Computer, radio and motor drivers of a drone warm a common aluminium plate. Two of these parts, one on each side, pass the heat from the plate's underside to a stream of air.

- Heat: 7.5 W each, with outside air at up to 50 °C.
- Air: one blower gives 1 l/s at up to 90 Pa, shared by both.
- The duct under the plate is 15 mm wide and 16.2 mm high, with about 26 mm of length in the direction of flow.
- The plate forms the duct's roof and is flat there.
- Every gram shortens the flight.
- Quantity: 600 a year.

With 15 × 16.2 mm of duct and half a litre of air a second, the task is to hang as much thin surface as possible from the roof.

I fold it from 0.3 mm strip of soft, nearly pure aluminium, which conducts well and takes tight bends. Eight fins at 2 mm pitch make a pack 14.3 mm wide, 15.5 high and 24 long. Their sides give 8 × 2 × 15.5 × 24 = 5,950 mm².

The seven channels are 1.7 mm wide, and together leave about 180 mm² open. The air passes at 0.0005 / 0.00018 = 2.8 m/s. The pack leaves 0.7 mm below and 0.35 mm at each side, so little air can go round it.

The folds join the fins alternately above and below. The four upper crests are flat lands for bonding to the plate, so no separate base is needed. A milled block would need thicker fins and weigh more.

CAD program (build123d, mm):

```python
"""Heat sink. A strip folded to fins; its upper crests are bonded to the chassis plate."""

from build123d import *

FINS = dict(thickness=0.3, pitch=2, height=15.5, count=8, length=24)
ADD = Mode.ADD
CUT = Mode.SUBTRACT
HERE = Location()


def outline(corners, grow=0):
    """A face through corners (u, v) or (u, v, radius)."""
    face = Face(Wire.make_polygon([c[:2] for c in corners]))
    for u, v, radius in (c for c in corners if len(c) > 2 and c[2]):
        face = face.fillet_2d(radius, [face.vertices().sort_by_distance((u, v, 0))[0]])
    return Face(face.outer_wire().offset_2d(grow, kind=Kind.INTERSECTION)) if grow else face


def oblong(u0, u1, v0, v1, radius=0):
    return outline([(u0, v0, radius), (u1, v0, radius), (u1, v1, radius), (u0, v1, radius)])


def across(axis, at):
    return {"x": Plane.YZ.offset(at), "y": Plane.XZ.offset(-at), "z": Plane.XY.offset(at)}[axis].location


def prism(axis, sketch, start, end, mode=ADD, on=HERE):
    way = Vector(*(axis == k for k in "xyz"))
    faces = [on * across(axis, start) * face for face in (sketch if isinstance(sketch, list) else [sketch])]
    extrude(faces, amount=end - start, dir=(on * Location(way)).position - on.position, mode=mode)


def block(x, y, z, mode=ADD, on=HERE):
    prism("z", oblong(*x, *y), *z, mode, on)


t, pitch, height, count, length = FINS.values()
with BuildPart() as part:
    block((-t / 2, (count - 1) * pitch + t / 2), (0, length), (0, height))
    prism("y", [oblong(k * pitch + t / 2, (k + 1) * pitch - t / 2, t * (k % 2), height - t * (1 - k % 2)) for k in range(count - 1)],
          0, length, CUT)

result = part.part
```
